A welded steel cabinet carries a machine whose heads start and stop sideways. This rail closes the top of the front door's opening.

- It joins two posts, 40 mm square and 700 mm apart inside, flush with their fronts and tops. The door opening begins 40 mm below the tops.
- The roof sheet is welded to its rear face.
- A magnetic door catch, 20 N, sits under it on two M4 screws 32 mm apart. Their middle is 278 mm left of the rail's middle and 30 mm behind its front face. The catch is replaceable from outside.
- Sideways load: 120 N at the rail, 560 mm above the sill.
- Indoor use; 60 a year.

The rail is one side of a welded frame, so a plain square tube of the posts' size suits it: S235, 40 x 40 x 2, sawn to 700 mm. The corner moment is about 120 x 560 / 4 = 16,800 N mm. On a section modulus of 3,540 mm³ that is 4.7 MPa, so the wall is set by welding and handling rather than by strength.

A 2 mm wall holds fewer than three turns of an M4 thread. The catch's screws therefore go into blind rivet nuts, in two 6 mm holes drilled in a jig. A shallow countersink lets the nuts' heads lie flush, and the catch sits flat. The nuts go in after welding and powder coating. Until then the same holes let out the gas from welding, so the tube needs no separate vent.

CAD program (CadQuery, mm):

```python
"""Front head rail. The origin is the middle of the tube; x runs to the right, y to the rear and z up."""

import cadquery as cq

RIVET_NUT_HOLE = 6
RIVET_NUT_HEAD = 6.9
CAB_W = 780
TUBE, TUBE_WALL, TUBE_R = 40, 2, 3
OPEN_W = CAB_W - 2 * TUBE
DOOR_GAP = 2
FRONT_DOOR_W = OPEN_W - 2 * DOOR_GAP
CATCH_EDGE = 70
CATCH_DEPTH = 30
CATCH_HOLES = 32

FRONT_CATCH = CATCH_EDGE - FRONT_DOOR_W / 2
size = TUBE
length = OPEN_W
bore = size - 2 * TUBE_WALL

inside = cq.Workplane("XY").box(length, bore, bore).edges("|X").fillet(TUBE_R - TUBE_WALL)
tube = cq.Workplane("XY").box(length, size, size).edges("|X").fillet(TUBE_R).cut(inside)

# rivet nuts for the door catch, from below
underside = cq.Plane(
    origin=(FRONT_CATCH, CATCH_DEPTH - TUBE / 2, -TUBE / 2), xDir=(1, 0, 0), normal=(0, 0, -1)
)
result = (
    tube.copyWorkplane(cq.Workplane(underside))
    .rarray(CATCH_HOLES, 1, 2, 1)
    .cskHole(RIVET_NUT_HOLE, RIVET_NUT_HEAD, 90, depth=TUBE_WALL)
)
```
